A sealed battery housing of about 6 kg lies in two cradles at the bottom of an underwater vehicle, and this part holds it down on one of them. Measured from the housing's axis, the cradle's upper edge lies 1 mm below; M6 threads sit 70 mm to either side and 21 mm below, for screws with a 13.6 mm flange. At the cradle the housing has a groove 98 mm in diameter and 12.4 wide, between 100 mm shoulders. A side plate stands 91 mm from the axis on one side, and another clamp 81 mm on the other. A 2 g snatch puts 60 N on each part; it lives in cold fresh water, must stay tight for years, and 48 are needed a year.

The load is small: 30 N in each leg over a section of 12 × 12 mm is 0.2 MPa of plain pull. Bending counts for more. At worst the housing bears on the crown alone, 70 mm to the side of each screw: 30 N × 70 mm over a section modulus of 288 mm³ is 7.3 MPa, under a third of the 25 MPa or so at which HDPE yields. So a plastic that ignores water and is gentle to the housing's coating will do. I rout it from 12 mm HDPE sheet, which drops into the 12.4 mm groove and keeps the housing from sliding lengthwise. Such sheet can come some 0.4 mm too thick, which would use up all the play, so it is measured first and planed if it is over 12.2 mm.

The half ring has a 49 mm inner radius and a 12 mm band. HDPE creeps, so its lower face ends 1 mm above the axis. With the cradle's edge 1 mm below, a 2 mm split is left for tightening the screws again.

The ears are 13 mm thick and reach 79 mm out, inside both room limits. Between a 4.5 mm root fillet and a 2 mm rounded end, their flat is just long enough for the screw's flange. Two 6.6 mm holes pass the screws.

The model, in FreeCAD:

```python
"""Battery strap."""

import FreeCAD as App
import Part
from FreeCAD import Vector

CLEAR = {3: 3.4, 4: 4.5, 5: 5.5, 6: 6.6, 8: 9}
PLATE = 12
SPLIT, STRAP_BAND, STRAP_EAR, STRAP_SEAT, STRAP_FILLET = 2, 12, 14, 9, 4.5  # split clamps: the split is left for taking up creep
WAIST = 2
BATTERY_D = 100
BATTERY_SEAT = BATTERY_D - WAIST
Y = Vector(0, 1, 0)


def drilled(shape, places, d, depth):
    return shape.cut([Part.makeCylinder(d / 2, depth, place, -Y) for place in places])


def near(edges, *points):
    return [min(edges, key=lambda e: e.CenterOfMass.distanceToPoint(point)) for point in points]


def strap_span(d):
    """From a split clamp's middle to each of its screws."""
    return d / 2 + STRAP_BAND + STRAP_SEAT


def strap_screws(d, thickness, y=STRAP_EAR):
    return [Vector(s * strap_span(d), y, thickness / 2) for s in (-1, 1)]


d = BATTERY_SEAT
thickness = PLATE

outer, end = d / 2 + STRAP_BAND, strap_span(d) + STRAP_SEAT
band = Part.makeCylinder(outer, thickness)
band = band.fuse(Part.makeBox(2 * end, 2 * STRAP_EAR, thickness, Vector(-end, -STRAP_EAR, 0)))
band = band.common(Part.makeBox(2 * end, outer, thickness, Vector(-end, SPLIT / 2, 0))).removeSplitter()
for x, radius in ((outer, STRAP_FILLET), (end, 2)):
    corners = [Vector(s * x, STRAP_EAR, thickness / 2) for s in (-1, 1)]
    band = band.makeFillet(radius, near(band.Edges, *corners))
band = band.cut(Part.makeCylinder(d / 2, thickness))
band = drilled(band, strap_screws(d, thickness), CLEAR[6], STRAP_EAR)

result = band.removeSplitter()
Part.show(result)
```
